- Slim front end of a roughness tester's pickup. It carries the skid that rides on the work and shelters the stylus arm.
- It must enter 6 mm bores to a depth of 15 mm, with its axis 2.6 mm above the bore's lowest line.
- Datum: the front face of the pickup's body, distances forward.
- Body: bore 3.25 mm, 4 mm deep, open behind for the arm.
- Skid: slips on from the front; bore 3.25 mm, from 16 to 19.5.
- Arm: 1.2 mm square on the nose's axis, reaching 18.5. Its front end needs 0.5 mm of swing up and down, and must be stopped soon after.
- Stylus: at 17.3, points down from the arm; head 1.2 mm across.
- Force spring: at -2, 1.3 mm across, comes from above and presses on the arm. Its foot must not wander.
- Skid load: 0.33 N upward at 20.
- Oil mist and dust; 3,000 a year.

A thin tube does all of this, so the nose is drawn 304 stainless tube, cut to 23.5 mm, cross-drilled, polished and chromed. The length fills both seats, 4 mm in the body and 3.5 mm in the skid.

It measures 3.2 mm outside with a 0.3 mm wall. The 2.6 mm bore lets the square arm move about 0.55 mm up or down before its corners touch, so the tube is also the arm's stop.

The skid's load bends it by 0.33 x 20³ / (3 x 193,000 x 2.9) = 0.0016 mm. The load hardly changes during a trace, so that offset stays nearly constant and does not show as roughness.

A 1.7 mm hole, 2.2 mm from the front end, goes through both walls and leaves 0.25 mm round the stylus head. Near the rear a 1.5 mm hole pierces the top wall only. The force spring passes through it with 0.1 mm to spare on each side, which keeps its foot on the arm.

The model, in CadQuery:

```python
"""Nose, with its front end at z = 0; z runs to the rear and y points up.

The body's front face, the brief's datum, is at z = 19.5.
The _X values are places along the whole tester, also counted to the rear; BARREL_X is that face.
"""

import cadquery as cq

TIP_X = -85
SKID_L = 6
SKID_BORE_L = 3.5
NOSE_L = 22
NOSE_D = 3.2
NOSE_WALL = 0.3
COLLAR_L = 4
BARREL_X = TIP_X + NOSE_L
STYLUS_X = -80.3
STYLUS_SLOT = 1.7
FORCE_X = -61
FORCE_GUIDE_D = 1.5


def tube(d, wall, length):
    return cq.Workplane("XY").circle(d / 2).circle(d / 2 - wall).extrude(length)


NOSE_X = TIP_X + SKID_L - SKID_BORE_L
NOSE_TUBE_L = BARREL_X + COLLAR_L - NOSE_X

stylus_hole = (
    cq.Workplane("XZ", origin=(0, 0, STYLUS_X - NOSE_X))
    .circle(STYLUS_SLOT / 2)
    .extrude(NOSE_D, both=True)
)
force_hole = (
    cq.Workplane("XZ", origin=(0, 0, FORCE_X - NOSE_X))
    .circle(FORCE_GUIDE_D / 2)
    .extrude(-NOSE_D)
)

nose = tube(NOSE_D, NOSE_WALL, NOSE_TUBE_L).cut(stylus_hole).cut(force_hole)

result = nose
```
